Fitters set a door closer's power by moving the collar behind its springs. This piece moves the collar, from outside the oil.
Datum: the seat inside the tube's end plug; outward is toward the fitter.
- Plug: 8 mm bore, 12 mm from seat to outer face, coned out to 9.2 over the first 1 mm. There is a recess 15 across round the seat, and another at the outer face, 2 deep.
- Collar: 11 mm thick, M6×1 in the 9 mm farthest from the seat, and kept from turning. It must travel 25 mm, with a stop at each end.
- The springs press the collar toward the seat with up to 2.85 kN. Beyond the collar, they leave a 10.3 mm hole.
- Oil at 40 bar inside; no leaks.
- It must not drop inward when unloaded, and must keep its setting.
- 50,000 a year.

Everything here is a headed screw with a flange in mid-length, so I cold head it from C10C and roll the thread. The 14 mm flange, 2.5 thick, bears on the plug's seat. Between collar and flange the M6 thread is in compression: 2,850 / 20.1 = 142 MPa. With a 1 mm pitch it locks itself under that load.

The collar backs up against the flange. Its other stop is the screw's tip, peened to 7.5 mm once the collar is on; that passes inside the spring. The thread is long enough for 25 mm of travel plus the collar's 11.

Outward, a 7.9 mm stem fills the bore and ends flush. Its O-ring groove, 5.6 across, begins 3.3 from the flange, past the cone. A groove near the outer end takes a standard 8 mm circlip, which lies in the plug's recess and keeps the screw from dropping in. The fitter turns it by a 4 mm hexagon socket, 3.5 deep.

CAD program (FreeCAD, mm):

```python
"""Adjusting screw. Its tip is peened over once the collar is on, and ends the collar's travel."""

import math

import FreeCAD as App
import Part
from FreeCAD import Vector

VALVE_BORE = 8
CIRCLIP_SLOT = 0.9
ADJUSTER_SEAL = -5.5
STEM_GROOVE = 5.6
THIN_GROOVE_W = 2.2
NOSE_D = 16.8
PLUG_L = 11
PLUG_HEX_H = 3
ADJUSTER, ADJUSTER_PITCH, ADJUSTER_AF, ADJUSTER_SOCKET, FLANGE_D, FLANGE_T, FLANGE_SUNK, PEEN_D, PEEN_T = 6, 1, 4, 3.5, 14, 2.5, 2, 7.5, 1.2
RING_GROOVE = 7.6
RING_EDGE = 0.9
COLLAR_STEPS = [(28.5, 3), (NOSE_D, 8), (9.6, 11)]  # diameter and height: each spring stands on one step and is centred by the next
ADJUST = 25
COLLAR_T = COLLAR_STEPS[-1][1]
ADJUSTER_STEM, ADJUSTER_END = PLUG_HEX_H + PLUG_L - FLANGE_SUNK, FLANGE_T + ADJUST + COLLAR_T


def revolved(profile):
    """A solid of revolution from (diameter, place along the axis) corners."""
    points = [Vector(d / 2, 0, z) for d, z in profile]
    face = Part.Face(Part.makePolygon(points + points[:1]))
    return face.revolve(Vector(0, 0, 0), Vector(0, 0, 1), 360)


def hexagon(af, z0, z1):
    r = af / 2 / math.cos(math.pi / 6)
    points = [Vector(r * math.cos(i * math.pi / 3), r * math.sin(i * math.pi / 3), z0) for i in range(6)]
    return Part.Face(Part.makePolygon(points + points[:1])).extrude(Vector(0, 0, z1 - z0))


def groove(d, z, width):
    """The ring to cut for a groove down to the diameter d, from z upward."""
    base = Vector(0, 0, z)
    return Part.makeCylinder(d / 2 + 5, width, base).cut(Part.makeCylinder(d / 2, width, base))


tip_d = PEEN_D
tip_l = PEEN_T

stem, neck, tip = VALVE_BORE - 0.1, ADJUSTER - 0.65 * ADJUSTER_PITCH, ADJUSTER_END + tip_l
screw = (
    revolved([(0, -ADJUSTER_STEM), (stem - 0.6, -ADJUSTER_STEM), (stem, 0.3 - ADJUSTER_STEM), (stem, 0), (FLANGE_D, 0), (FLANGE_D, FLANGE_T),
              (neck, FLANGE_T), (neck, FLANGE_T + ADJUSTER_PITCH), (ADJUSTER, FLANGE_T + ADJUSTER_PITCH + 0.4), (ADJUSTER, ADJUSTER_END),
              (tip_d, ADJUSTER_END), (tip_d, tip), (0, tip)])
    .cut(groove(STEM_GROOVE, ADJUSTER_SEAL, THIN_GROOVE_W))
    .cut(groove(RING_GROOVE, RING_EDGE - ADJUSTER_STEM, CIRCLIP_SLOT))
    .cut(hexagon(ADJUSTER_AF, -ADJUSTER_STEM, ADJUSTER_SOCKET - ADJUSTER_STEM))
)

result = screw
Part.show(result)
```
